Between a shock pump's body and its short hose there must be a joint that turns freely at 20.7 bar, so that the rider can turn the gauge towards himself. Positions are from the body's front face, plus inward.

- Body: an 8 mm bore from +8.6 mm to a floor at +11.3 mm.
- Retainer: a hollow screw with a 6.6 mm hole, ending at +5.2 mm inside. It slips on from the hose side before the hose is fitted.
- Seal: a greased O-ring, 6.5 mm bore, 1 mm cord.
- Hose: braided rubber, 4.5 mm bore, 8.5 mm outside.
- Crimp cup: 10 mm long, its 0.5 mm floor pierced 5.4 mm. The floor's inward face lies at -7 mm.
- The air pushes the part outwards with 104 N.
- 50,000 a year are wanted.

A 7.9 mm head turns in the 8 mm bore, and its shoulder bears on the retainer's end. The 104 N spreads over a ring from 6.6 to 7.9 mm, about 7 MPa, which greased brass carries while it turns. There is 0.15 mm of play at each end, so the head cannot jam between retainer and floor.

The ring's groove is 6.4 mm across. It leaves 0.8 mm for the 1 mm cord, a 20% squeeze, and lies wholly within the bore.

The 6.4 mm neck clears the retainer's hole and ends at -7 mm, where its step stops the crimp cup. From there a 9 mm tail carries four barbs, 5.3 mm across on a 4.7 mm root. They stretch the 4.5 mm hose, and their steep sides face the neck, against the pull. A 2.4 mm hole runs right through.

Barb, neck and swivel are turned in one chucking from free-cutting brass, so the head runs true with the neck.

The model, in CadQuery:

```python
"""Hose stem."""

import cadquery as cq

EDGE = 0.2
RELIEF_W = 1.5
SEAL_PLAY, SEAL_LAND = 0.1, 0.8  # the head's clearance in the body's bore, and its length ahead of the ring
SWIVEL_BORE = 8
SWIVEL_FLOOR = 11.3
FITTING_HEX_L = 6
HOSE_NECK_D = 6.4
HOSE_NECK_L = 1
FITTING_STUD = 5.2
SWIVEL_GROOVE_D = 6.4
SWIVEL_PLAY = 0.15
AIRWAY_D = 2.4
BARB_L, BARB_TIP_D, BARB_ROOT_D, BARB_D, BARB_PITCH, BARB_COUNT = 9, 4, 4.7, 5.3, 2.1, 4
FERRULE_X = -FITTING_HEX_L - HOSE_NECK_L
SWIVEL_END = SWIVEL_FLOOR - SWIVEL_PLAY
SWIVEL_GROOVE_X = SWIVEL_END - SEAL_LAND - RELIEF_W


def section(*points):
    """Half section about z, through points (diameter, z)."""
    return cq.Workplane("XZ").polyline([(d / 2, z) for d, z in points]).close()


def steps(z, *rounds):
    """Half section of rounds (diameter, to z), one after the other from z."""
    points = [(0, z)]
    for d, to in rounds:
        points += [(d, points[-1][1]), (d, to)]
    return section(*points, (0, points[-1][1]))


def barb(z, way):
    """Half section of a hose tail that stands on z."""
    points, rise = [(0, 0), (BARB_ROOT_D, 0)], (BARB_D - BARB_ROOT_D) / 2
    for k in range(BARB_COUNT, 0, -1):
        foot = BARB_L - k * BARB_PITCH
        points += [(BARB_ROOT_D, foot), (BARB_D, foot + rise), (BARB_D, foot + rise + EDGE)]
    return section(*[(d, z + way * h) for d, h in points + [(BARB_TIP_D, BARB_L), (0, BARB_L)]])


head_d = SWIVEL_BORE - SEAL_PLAY
stem = (
    steps(FERRULE_X, (HOSE_NECK_D, FITTING_STUD + SWIVEL_PLAY), (head_d, SWIVEL_GROOVE_X),
          (SWIVEL_GROOVE_D, SWIVEL_GROOVE_X + RELIEF_W), (head_d, SWIVEL_END))
    .revolve(360, (0, 0), (0, 1))
    .faces(">Z").edges().chamfer(EDGE)
    .union(barb(FERRULE_X, -1).revolve(360, (0, 0), (0, 1)))
    .faces(">Z").workplane().hole(AIRWAY_D)
)

result = stem
```
